On a floor-mounted sack lifter, a swinging arm steadies itself against its round column with two track rollers. Each roller's pin is held above and below; this part holds the upper end.

- Datum: the column's axis, x along the arm. The pin stands at x 83.5, y 70.1 mm. The part for the second roller is its mirror image.
- It joins a 50 mm square upright tube, centred on x 116, y 0, its corners rounded to 6 mm.
- The pin's upper journal is 23 mm across and must turn for setting.
- The roller's track is 171 mm across. The part overlaps it in height, so it must clear it.
- The roller pushes straight away from the column with up to 11.5 kN, half of it on this part.
- Indoors, dusty.
- 400 a year.

The pin stands 45 mm off the upright's side and 32 mm behind its middle, so this is a short bracket loaded in its own plane. A flat plate does that best: laser-cut S235, 8 mm thick, welded to the upright along one straight edge.

That edge is 46 mm long, 2 mm inside the tube's width at each end. The 5.75 kN makes about 320 N m there; over 8 × 46² / 6 = 2.8 cm³, plus the direct pull, that is some 123 MPa. This counts on the whole edge, but its last 4 mm at each end lie over the tube's rounded corners, up to 1.5 mm off the steel. The weld must fill that gap out to both ends; on the flat 38 mm alone the stress would be some 178 MPa.

Round the pin the rim has a 20 mm radius. It leaves 8.5 mm of metal beside the 23 mm hole and passes the track with 3.5 mm to spare. Pressure in the hole is 5750 / (23 × 8) = 31 MPa.

The laser cuts only a pilot hole. The finished hole is drilled and reamed in line with the lower ear once both are welded, since welding would pull two finished holes apart. The plate is the same on both faces, so turned over it serves the other roller.

The part in build123d (millimetres):

```python
"""Upper roller ear. The origin is the pin's axis, not the column's; x runs along the arm, and the underside lies on z = 0."""

import math
from build123d import *

def sin(degrees):
    return math.sin(math.radians(degrees))


def cos(degrees):
    return math.cos(math.radians(degrees))


PLATE_T = 8
TUBE = 50
TRACK_D = 171
UPRIGHT_X = 116
ROLLER_D = 47
ROLLER_ANGLE = 40
ROLLER_PLAY = 0.05
UPPER_JOURNAL_D = 23
ROLLER_R = (TRACK_D + ROLLER_D) / 2 + ROLLER_PLAY
ROLLER_X, ROLLER_Y = ROLLER_R * cos(ROLLER_ANGLE), ROLLER_R * sin(ROLLER_ANGLE)
ROLLER_EAR_R = 20
hole = UPPER_JOURNAL_D

root, back, front = TUBE / 2 - ROLLER_Y, UPRIGHT_X - TUBE / 2 + 2 - ROLLER_X, UPRIGHT_X + TUBE / 2 - 2 - ROLLER_X
rim = lambda angle: (ROLLER_EAR_R * cos(angle), ROLLER_EAR_R * sin(angle))
with BuildPart() as ear:
    with BuildSketch():
        with BuildLine():
            Polyline(rim(210), (back, root), (front, root), (front, root + 10), rim(45))
            ThreePointArc(rim(45), rim(130), rim(210))
        make_face()
        Circle(hole / 2, mode=Mode.SUBTRACT)
    extrude(amount=PLATE_T)

result = ear.part
```
